- Seals the round controller room in a drone's motor pod, where two cast halves meet on a flat plane.
- Datum: the room's centre.
- Sealing land: a wall 68 mm in outer radius, 1.6 mm thick on the lower half. One side is cut off straight by a bulkhead 2.8 mm thick, centred 54 mm from the datum.
- A rubber grommet, 16 mm across, sits in the middle of the bulkhead and seals itself.
- With the screws tight, 0.55 mm remains between the halves.
- Screw pads outside the wall come no nearer than 69 mm to the datum.
- It must stay in place while the pod is closed from above, and survive heat from the electronics, hosing and fertiliser.
- Made 80,000 times a year.

Cast faces are not quite flat, so the gasket needs real squeeze. A 1 mm silicone sheet closed to 0.55 mm is pressed by 45 %, which takes up unevenness without heavy screws. Silicone also bears the heat.

The shape is flat and thin, so a steel-rule die cuts it from sheet. The sheet is self-adhesive and sticks to the lower half, so it cannot slip as the pod closes.

The strip is 3.8 mm wide although the wall is only 1.6 mm. The surplus lies inward and makes the strip easier to handle and place. Its outer radius is 67.8 mm, just inside the wall's edge and clear of the screw pads. Along the bulkhead it runs from 52 to 55.8 mm and covers the full 2.8 mm.

The ring is open by 16 mm at the grommet, and its two ends butt against the rubber there.

The model, in FreeCAD:

```python
"""Pod gasket. Runs round the drum and along the bulkhead, and butts on the grommet. The lugs squeeze it by nearly half."""

import math

import FreeCAD as App
import Part
from FreeCAD import Vector

POD_R = 68
BULKHEAD_X = -54
POD_GROMMET = (16, 11)
GASKET_T = 1


def gasket_outline(inset):
    return flatted(2 * (POD_R - inset), 2 - BULKHEAD_X - inset, 0)


GASKET_INSETS = (0.2, 4)


def flatted(d, flat, z):
    """A round with one flat, so far from its middle."""
    r = d / 2
    y = math.sqrt(r**2 - flat**2)
    start, end = Vector(-flat, -y, z), Vector(-flat, y, z)
    arc = Part.Arc(start, Vector(r, 0, z), end).toShape()
    line = Part.LineSegment(end, start).toShape()
    return Part.Face(Part.Wire([arc, line]))


outer, inner = [gasket_outline(inset).extrude(Vector(0, 0, GASKET_T)) for inset in GASKET_INSETS]
gasket = outer.cut(inner)
gasket = gasket.cut(Part.makeBox(POD_R, POD_GROMMET[0], GASKET_T, Vector(-POD_R, -POD_GROMMET[0] / 2, 0)))

result = gasket
Part.show(result)
```
